Background: a powered chair that the rider steers partly by leaning needs a seat cushion that is comfortable for hours but doesn't wallow. You design its padding.

- It sits on a 9 mm plywood board, 382 mm long and 373 mm at its widest, 328 mm wide at the rear. The board's edge must not be felt.
- Board and padding share one flat underside. The finished seat top is 72 mm above it, including a 1 mm stretched fabric cover.
- A 1 mm switch mat, 120 x 200 mm, lies on the board under the sit bones and must close at 40 N.
- Behind a line 15 mm ahead of the wheel axle, the armrests' steel swings past at 187 mm from the middle. The board reaches from 164 mm behind the axle to 218 mm ahead.
- Rider: 90 kg.
- 1,500 a year.

The padding has a domed top, rounded edges and a recess below, which would take several cuts and glue joints from slab foam. Foaming it in a shut mould gives the whole shape at once, the same each time.

The board lies in a 9 mm recess with drafted sides. About 12 mm of foam surrounds it, so the rider's legs never meet plywood. Above the board there are 62 mm of foam at the highest point, 50 mm ahead of the axle. The crown is very flat, 2.4 m in radius, so the rider doesn't roll on it. The top edge is rounded to 17 mm, so the cover stretches over it without creasing.

At the rear the foam is 354 mm wide and passes between the armrests. It widens to nearly 400 mm ahead of them, under the thighs. The underside over the mat is flat, so the load reaches the switch evenly.

CAD program (build123d, mm):

```python
"""Seat foam."""

import functools
import math
from build123d import *

Z = Vector(0, 0, 1)
SEAT_Z = 497
CUSHION_PEAK_X = 50
CLOTH, CUSHION_TOP, CUSHION_CROWN, CUSHION_EDGE, SEAT_BOARD_T, SEAT_BOARD_INSET = 1, 570, 2400, 18, 9, 14
CUSHION = [(-178, 178, 55), (5, 178, 120), (105, 203, 160), (232, 186, 45)]  # the left half of its plan


def anticlockwise(corners):
    area = sum(a[0] * b[1] - b[0] * a[1] for a, b in zip(corners, corners[1:] + corners[:1]))
    return corners if area > 0 else corners[::-1]


def inset(corners, by):
    """The corners (x, y) or (x, y, radius) of the outline that runs so far inside this one."""
    corners, out = anticlockwise(list(corners)), []
    for before, c, after in zip(corners[-1:] + corners, corners, corners[1:] + corners[:1]):
        a, b = (Vector(c[:2]) - Vector(before[:2])).normalized(), (Vector(after[:2]) - Vector(c[:2])).normalized()
        p = Vector(c[:2]) + Z.cross(a + b) * (by / (1 + a.dot(b)))
        out.append((p.X, p.Y, *[max(r - math.copysign(1, a.cross(b).Z) * by, 0.5) for r in c[2:]]))
    return out


def outline(*corners):
    """A sketch through the corners (x, y) or (x, y, radius)."""
    corners = anticlockwise(list(corners))
    with BuildSketch() as sketch:
        Polygon(*[c[:2] for c in corners], align=None)
        for c in corners:
            if len(c) > 2:
                fillet(sketch.vertices().sort_by_distance((c[0], c[1], 0))[0], c[2])
    return sketch.sketch


def both_ways(half):
    """An outline that is symmetric about its first axis, from one half."""
    return [*half, *[(c[0], -c[1], *c[2:]) for c in half[::-1] if c[1]]]


def level(z):
    return Plane.XY.offset(z)


def prism(plane, corners, amount, taper=0):
    with BuildPart() as part:
        extrude(plane * outline(*corners), amount, taper=taper)
    return part.part


@functools.cache
def cushion(less):
    with BuildPart() as pad:
        extrude(outline(*inset(both_ways(CUSHION), less)), CUSHION_TOP - SEAT_Z, taper=1.5)
        with Locations((CUSHION_PEAK_X, 0, CUSHION_TOP - SEAT_Z - CLOTH - CUSHION_CROWN)):
            Sphere(CUSHION_CROWN - less, rotation=(90, 0, -90), mode=Mode.INTERSECT)
        fillet(pad.faces().sort_by(Axis.Z)[-1].edges(), CUSHION_EDGE - less)
    return pad.part


def board_room():
    return prism(level(-1), inset(both_ways(CUSHION), SEAT_BOARD_INSET - 1), SEAT_BOARD_T + 1, 3)


with BuildPart() as foam:
    add(cushion(CLOTH))
    add(board_room(), mode=Mode.SUBTRACT)

result = foam.part
```
